One steel worm drives the two fingers of a robot gripper. It runs between two wheels, one on each finger's crank; please design the wheel. Two per gripper, 1,200 a year, and I want one part number for both sides.

The worm has module 1, one right-hand start and an 18 mm pitch diameter, hardened and polished. Its axis is 19 mm from each crank's pivot. The ratio is 20. As it has a single start, its thread stands half a pitch further along on one side than on the other. Each wheel sits in a crank's fork, 7.1 mm wide, on a 4 mm pivot pin. A 3 mm pin through the fork, 5.2 mm from the pivot, turns the crank. The room round the wheel is 25 mm across.

Torque is 1.9 N m a wheel, over a swing of 64 degrees, slow and greased. On assembly the finger comes in along its pivot, 0.8 mm out of mesh, and then moves sideways onto the worm.

Against a hardened worm I want a softer partner that slides well, so the wheel is phosphor bronze. It is turned with a throat and hobbed by radial feed.

Twenty teeth of module 1 fit the 19 mm centres. The tooth force is 1.9 / 0.010 = 190 N. Plain straight teeth would touch the round worm at a point; throated ones, once run in, bear along a line across the 7 mm width. The hob is 20 mm in pitch diameter, a little larger than the worm, so the teeth wrap less tightly and the wheel can move into mesh sideways. The price is that a new wheel's flanks stand 0.03 mm clear of the worm's at both faces. It bears at first on the middle 3 mm only, with about twice the pressure of a full line, until the bronze has worn in. Run it in at a light grip first, and check by the bearing mark that the contact spreads. The outside is 22.8 mm.

The drive pin's hole stands a quarter of a tooth, 4.5 degrees, off a tooth's centre. Turned over, the wheel is shifted by half a tooth, which is what the worm's other side needs. The pin bears with 365 N on 3 × 7 mm, 17 MPa. Both holes have lead-ins at each end.

CAD program (FreeCAD, mm):

```python
"""Worm wheel. Bronze, and throated: once run in, its teeth bear along a line across their width, with a mean 410 MPa at the motor's stall (CuSn12 bears 425 for life). Packed with EP grease."""

import math
import FreeCAD as App
import Part
from FreeCAD import Vector

RUN = 0.03
EDGE = 0.3
TONGUE_H = 7
DRIVE_PIN_R = 5.2
DRIVE_PIN_D = 3
MODULE = 1
WHEEL_TEETH = 20
WORM_D = 18
BACKLASH = 0.05
HOB_D = 20
WHEEL_D = 22.8
WHEEL_BACKLASH = 0.1
LEAD_ANGLE_WORM = math.degrees(math.atan(MODULE / WORM_D))
AXIS = Vector(0, 0, 1)


def polar(radius, angle):
    return radius * math.cos(math.radians(angle)), radius * math.sin(math.radians(angle))


def both_ends(d, length):
    """Reamed through, with a lead-in at each end."""
    r, end = d / 2, length / 2
    wall = [(0, -end - EDGE), (r + 2 * EDGE, -end - EDGE), (r, EDGE - end), (r, end - EDGE), (r + 2 * EDGE, end + EDGE), (0, end + EDGE)]
    points = [Vector(x, 0, z) for x, z in wall]
    return Part.Face(Part.makePolygon(points + points[:1])).revolve(Vector(0, 0, 0), AXIS, 360)


WORM_LEAD = math.pi * MODULE
WORM_ROOT_W = WORM_LEAD / 2 - 2 * 1.25 * MODULE * math.tan(math.radians(20)) + BACKLASH
WHEEL_PIN_ANGLE = 90 / WHEEL_TEETH  # a quarter of a tooth: turned over, the same wheel meshes on the worm's other side


def wheel_holes():
    """The drive pin, pressed in the crank's cheeks, has no play in its reamed hole."""
    pin = both_ends(DRIVE_PIN_D, TONGUE_H).translated(Vector(*polar(DRIVE_PIN_R, WHEEL_PIN_ANGLE), 0))
    return [both_ends(4 + RUN, TONGUE_H), pin]


WHEEL_PITCH_R, THROAT_R = MODULE * WHEEL_TEETH / 2 / math.cos(math.radians(LEAD_ANGLE_WORM)), HOB_D / 2 - MODULE
THROAT_D = 2 * (WHEEL_PITCH_R + MODULE)
THROAT_HALF = math.sqrt(THROAT_R ** 2 - (THROAT_R - (WHEEL_D - THROAT_D) / 2) ** 2)


def throat_rise(z):
    """How much further out the teeth stand at z, where they wrap round the worm."""
    return HOB_D / 2 - math.sqrt((HOB_D / 2) ** 2 - z ** 2)


def tooth_gap(z):
    """The section of one involute gap, turned by the worm's lead angle."""
    pitch, rise, angle = WHEEL_PITCH_R, throat_rise(z), math.radians(20)
    base, root = pitch * math.cos(angle), pitch - 1.25 * MODULE + rise
    middle = 180 / WHEEL_TEETH + math.degrees(z * math.tan(math.radians(LEAD_ANGLE_WORM)) / pitch)
    roll = lambda r: math.tan(math.acos(base / r)) - math.acos(base / r)
    half = lambda r: math.degrees((math.pi * MODULE / 2 + WHEEL_BACKLASH - 2 * rise * math.tan(angle)) / (2 * pitch) - roll(pitch) + roll(r))
    start, end = base + rise, WHEEL_D / 2 + 0.2
    radii = [start + (end - start) * k / 4 for k in range(5)]
    flanks, curves = [], []
    for side in (1, -1):
        flank = [polar(root, middle + side * math.degrees(WORM_ROOT_W / 2 / root)), *[polar(r, middle + side * half(r)) for r in radii]]
        points = [Vector(x, y, z) for x, y in flank]
        curve = Part.BSplineCurve()
        curve.interpolate(points)
        flanks.append(points)
        curves.append(curve.toShape())
    bottom, top = [Part.makeLine(flanks[0][k], flanks[1][k]) for k in (0, -1)]
    return Part.Wire([curves[0], top, curves[1], bottom])


face, rim = TONGUE_H / 2, WHEEL_D / 2
gap = Part.makeLoft([tooth_gap((face + 0.1) * k / 2) for k in range(-2, 3)], True, False, False, 8)

section = [(rim, THROAT_HALF), (rim, face - EDGE), (rim - EDGE, face), (0, face), (0, -face), (rim - EDGE, -face), (rim, EDGE - face), (rim, -THROAT_HALF)]
points = [Vector(x, 0, z) for x, z in section]
throat = Part.Arc(points[-1], Vector(THROAT_D / 2, 0, 0), points[0]).toShape()
profile = Part.Face(Part.Wire(Part.makePolygon(points).Edges + [throat]))
wheel = profile.revolve(Vector(0, 0, 0), AXIS, 360)
wheel = wheel.rotated(Vector(0, 0, 0), AXIS, 180 / WHEEL_TEETH)  # the seam falls in a gap

wheel = wheel.cut([gap.rotated(Vector(0, 0, 0), AXIS, 360 * k / WHEEL_TEETH) for k in range(WHEEL_TEETH)])
wheel = wheel.cut(wheel_holes())

result = wheel
Part.show(result)
```
